This is the moving half of the hinge by which a pipe crawler hangs on to its cable: it carries the cable's socket, swings from straight back to straight up, and must stay level when the cable is slack. It works between two ears 32 mm apart on two hollow 12 mm pins that enter from the sides, stop 7 mm from the middle and run in the ears from 16 to 22 mm from it; their 7 mm bore flares to 9 mm at its ends. The hinge has the bracket's flange 17 mm ahead of the hinge axis. Behind the axis it takes the socket's 24 mm spigot from 16 to 26 mm and a 16 mm contact insert with a 3 mm locating rib from 8 to 16 mm, whose seven wires leave through the right-hand pin; the pull can reach 4.45 kN, the place is wet and gritty, and 150 are needed a year.

The socket has to be welded in and the hinge lives in dirty water, so I mill the knuckle from 304 bar. It is 31.6 mm wide, with 0.2 mm of play at each ear, and 32 mm high.

Its shape ahead of the axis does the holding. The square lower corner meets the flange at 17 mm and keeps the plug level. The upper corner has a 16 mm radius, so it clears the flange as the cable swings up.

The section round the socket's bore is the thinnest: 31.6 × 32 less the 24 mm bore and four 6 mm corner chamfers leaves 487 mm², or 9 MPa at 4.45 kN. Each pin sits 8.8 mm deep and presses with 2,225 / (12 × 8.8) = 21 MPa on average. The ear holds it 7.6 mm outside the middle of that seat, which adds 6 × 2,225 × 7.6 / (12 × 8.8²) = 109 MPa at the mouth. That makes 130 MPa, still below the 205 MPa at which 304 yields. An M3 set screw from below locks each one.

The wires' passage to the right pin is 9 mm wide, larger than the pin's bore, so they touch only its flared mouth.

The part in build123d (millimetres):

```python
"""Knuckle."""

from math import atan2, degrees, hypot, radians, tan
from build123d import *

HULL_Y = 244
END_T = 10
FACE_Y = HULL_Y + END_T
LEAD_IN = 0.5
PIN_D = 12
HINGE_Y = -276
EAR_X = (16, 33)
BRACKET_T = 5
KNUCKLE_L = 26
KNUCKLE_CHAMFER = 6
SWIVEL_SCREW_X = 12.5
SOCKET_SPIGOT_D = 24
TETHER_INSERT_D = 16
SOCKET_SEAT_Z = 16
INSERT_KEY_W, INSERT_KEY_H, INSERT_KEY_L = 3, 1, 3  # the rib that clocks each contact insert in its shell
CUT = Mode.SUBTRACT
PLANES = {"X": Plane.YZ, "Y": Plane.XZ, "Z": Plane.XY}
WAYS = {"X": Vector(1, 0, 0), "Y": Vector(0, 1, 0), "Z": Vector(0, 0, 1)}


def heading(p, q):
    return degrees(atan2(q[1] - p[1], q[0] - p[0]))


def both(size):
    return -size, size


def grid(us, vs):
    return [(u, v) for u in us for v in vs]


def on(way, level, spot=(0, 0), spin=0):
    """A place whose z points along way ("+X", "-Y", ...), at that level of the axis and at spot across it."""
    plane, axis = PLANES[way[1]], WAYS[way[1]]
    origin = plane.from_local_coords(spot) + axis * level
    return Plane(origin, plane.x_dir, axis if way[0] == "+" else -axis).location * Rot(0, 0, spin)


def discs(d, spots=((0, 0),)):
    with BuildSketch() as sketch:
        with Locations(*spots):
            Circle(d / 2)
    return sketch.sketch


def slot(p, q, width):
    with BuildSketch() as sketch:
        with Locations(((p[0] + q[0]) / 2, (p[1] + q[1]) / 2)):
            SlotCenterToCenter(hypot(q[0] - p[0], q[1] - p[1]), width, rotation=heading(p, q))
    return sketch.sketch


def outline(corners):
    """A polygon; a corner's third number is its radius."""
    face = Face(Wire.make_polygon([corner[:2] for corner in corners]))
    for u, v, *radius in corners:
        if radius:
            face = face.fillet_2d(radius[0], [face.vertices().sort_by_distance((u, v, 0))[0]])
    return face if face.normal_at().Z > 0 else -face


def insert_key(d, side, centre=0, play=0):
    """The rib of a contact insert of diameter d, or its keyway; side says whether it lies above or below the centre."""
    tip = d / 2 + INSERT_KEY_H - INSERT_KEY_W / 2
    return slot((0, centre + side * (tip - 2)), (0, centre + side * tip), INSERT_KEY_W - play)


def pad(axis, span, sketch, mode=Mode.ADD):
    """Extrudes a sketch over a span of the axis. The sketch lies in y, z for X; in x, z for Y; in x, y for Z."""
    place = Pos(WAYS[axis] * min(span)) * PLANES[axis].location
    extrude(sketch.moved(place), abs(span[1] - span[0]), dir=WAYS[axis], mode=mode)


def pocket(axis, span, sketch):
    pad(axis, span, sketch, CUT)


def holes(axis, span, d, spots=((0, 0),)):
    pocket(axis, span, discs(d, spots))


def seats(axis, span, d, spots=((0, 0),), edge=LEAD_IN, angle=45):
    """Bores with a lead-in at the span's first end: 45 degrees for bearings and pins, 30 for rubber."""
    holes(axis, span, d, spots)
    with Locations(*[on(("+" if span[0] > span[1] else "-") + axis, span[0], spot) for spot in spots]):
        Cone(d / 2, d / 2 + edge, edge / tan(radians(angle)), align=(Align.CENTER, Align.CENTER, Align.MAX), mode=CUT)


half, heel = EAR_X[0] - 0.2, -HINGE_Y - FACE_Y - BRACKET_T  # its heel holds the plug level
with BuildPart() as knuckle:
    pad("X", both(half), outline([(-KNUCKLE_L, -16), (heel, -16, 2), (heel, 16, 16), (-KNUCKLE_L, 16)]))
    for u, v in grid(both(1), both(1)):
        pocket("Y", (-KNUCKLE_L, -8), outline([(u * half, v * 16), (u * (half - KNUCKLE_CHAMFER), v * 16), (u * half, v * (16 - KNUCKLE_CHAMFER))]))
    holes("Y", (-KNUCKLE_L, -SOCKET_SEAT_Z), SOCKET_SPIGOT_D)
    holes("Y", (-SOCKET_SEAT_Z, -8), TETHER_INSERT_D)
    pocket("Y", (-SOCKET_SEAT_Z, INSERT_KEY_L - SOCKET_SEAT_Z), insert_key(TETHER_INSERT_D, -1))
    holes("Y", (-8, 7), 11)
    for side in both(1):
        seats("X", (side * half, side * 7), PIN_D, edge=0.3)
    holes("X", (0, 7), 9)  # wider than the pin's bore, so that the wires touch only its flared mouth
    holes("Z", (-16, 0), 3, grid(both(SWIVEL_SCREW_X), [0]))

result = knuckle.part
```
